The three strongest joints of a robot arm each have a strain wave gear behind a single output bearing. This housing holds the bearing and closes the gear in.

Depths are measured back from the joint's output face:
- crossed roller bearing 30 × 55 × 10 mm, from 10.5 to 20.5 mm deep;
- a ring with an M57 × 0.75 thread, 3 mm long, screws in from the front and clamps the bearing; its face is 6 mm deep;
- the gear's fixed ring, 60 mm across, has its front face 38.5 mm deep, with a 46 mm centring collar that stands 1.5 mm forward;
- eight M3 screws come through that ring from behind, on a 54 mm circle, in pairs 22.5° apart, and reach 6.7 mm past its face;
- the gear's flexible cup, 43 mm across, turns inside;
- the joint may be 60 mm across;
- tilting moment: up to 54 Nm.

Grease inside. 180 a year.

Bearing and gear must share one axis, so the housing is a turned part with every seat on that axis. I use 6061 aluminium, 60 mm across and 32.5 mm long.

From the front come the M57 × 0.75 thread with its run-out, the 55 mm bearing seat, and a shoulder 4.5 mm wide that the bearing is clamped against. Behind it a plain 46 mm bore does two jobs: it centres the gear ring's collar, and it leaves 1.5 mm round the turning cup.

The fine thread is what fits the space. It leaves a 1.5 mm wall outside it, and the bearing seat has 2.5 mm.

Eight M3 threads, 7.5 mm deep, enter the rear face. A tilting moment of 54 Nm pulls the most loaded screw with 4 × 54 / (8 × 0.054) = 500 N, which an M3 with over two diameters of thread holds well. Small chamfers lead the ring's collar and the bearing in.

The model, in FreeCAD:

```python
"""Large gear housing."""

import math

import FreeCAD as App
import Part
from FreeCAD import Vector

outside = 60
cap_face = -6
cap_thread = 57
roller = (30, 55, 10)
pilot_diameter = 46
spline_face = -45
spline_t = 6.5  # strain wave size 17
spline_bolts = (54, [a + b for a in range(0, 360, 90) for b in (-11.25, 11.25)])
CAP_L = 4.5
CAP_THREAD_L = 3


def polar(radius, degrees, z=0):
    return Vector(radius * math.cos(math.radians(degrees)), radius * math.sin(math.radians(degrees)), z)


def bolt_ring(diameter, angles, z=0):
    return [polar(diameter / 2, angle, z) for angle in angles]


def turned(*corners):
    """Revolves a profile of (radius, z) corners about z."""
    points = [Vector(radius, 0, z) for radius, z in corners]
    profile = Part.Face(Part.makePolygon(points + points[:1]))
    return profile.revolve(Vector(0, 0, 0), Vector(0, 0, 1), 360)


def roller_ends():
    return cap_face - CAP_L - roller[2], cap_face - CAP_L


LEAD_IN = 0.4

(shoulder, face), top, back, c = roller_ends(), cap_face, spline_face + spline_t, LEAD_IN
r, thread, seat, pilot, run_out = outside / 2, cap_thread / 2, roller[1] / 2, pilot_diameter / 2, top - CAP_THREAD_L - 0.5

part = turned((thread, top), (r, top), (r, back), (pilot + c, back), (pilot, back + c), (pilot, shoulder), (seat, shoulder), (seat, face - 0.9),
              (thread - 0.4, face - 0.3), (thread - 0.4, run_out), (thread, run_out))
holes = [Part.makeCylinder(3 / 2, spline_t + 2, point) for point in bolt_ring(*spline_bolts, z=back - 1)]

result = part.cut(holes)
Part.show(result)
```
